Design the upright swivel axle of a floor robot's front caster.

- Datum: underside of the caster cup's roof, on the swivel axis; z is up.
- Cup: plastic roof and boss from z = 0 to 3.65, bore 3.94 mm. The stem turns with the cup.
- Chassis: plastic neck from z = 3.7 to 13.2, bore 4.27 mm at its lower end, narrowing to 4.1 mm at its top, in which the stem swivels endlessly. About 5 mm is free above it.
- Roller: 27 mm across, its axle 7.5 mm behind the swivel axis and at z = -14.3. It turns right under the cup's roof.
- Load at the roller's axle: 31 N level when both wheels push it against a step, and 4 N upward.
- The caster must stay in when the robot is lifted, and come out for repair.
- Dust and damp. 60,000 a year.

The stem has to be fast in the cup, free in the neck, and held from above. A plain headed pin does this, so it is cold headed from C10C wire in one blow. The clip's groove, which heading cannot form, is then turned, and the pin is zinc plated against damp.

The shank is 4 mm, which leaves 0.27 mm of play at the neck's lower end and 0.1 mm at its top, and presses into the cup. At the neck's mouth, 18 mm above the roller's axle, bending is 31 x 18 + 4 x 7.5 = 588 N mm. Over a section modulus of 6.3 mm³ that is 94 MPa, which this steel bears easily.

The head, 7 mm across, carries the cup from below. It is only 1.2 mm high because the roller passes about 0.3 mm from its edge.

A groove 3.2 mm in diameter and 0.65 mm wide starts at z = 13.35, just above the neck. A standard retaining clip in it holds the caster when the robot is lifted, and comes off for repair. The shank ends at z = 16, 2 mm beyond the groove.

CAD program (CadQuery, mm):

```python
"""Caster stem."""

import cadquery as cq

CASTER_NECK = 41
CASTER_CUP_ROOF = 27.8
STEM_D = 4
PIN_HEAD = (7, 1.2)

STEM_LENGTH, STEM_GROOVE = 16, (3.2, CASTER_NECK + 0.15 - CASTER_CUP_ROOF, 0.65)  # for a DIN 6799 clip: diameter, place, width


def pin_profile(d, length):
    r, (head, high) = d / 2, PIN_HEAD
    return [(0, -high), (head / 2 - 0.3, -high), (head / 2, 0.3 - high), (head / 2, 0), (r, 0), (r, length - 0.4), (r - 0.3, length), (0, length)]


d, z, width = STEM_GROOVE
pin = cq.Workplane("XZ").polyline(pin_profile(STEM_D, STEM_LENGTH)).close().revolve(360, (0, 0), (0, 1))
groove = cq.Workplane("XY").workplane(offset=z).circle(STEM_D).circle(d / 2).extrude(width)

result = pin.cut(groove)
```
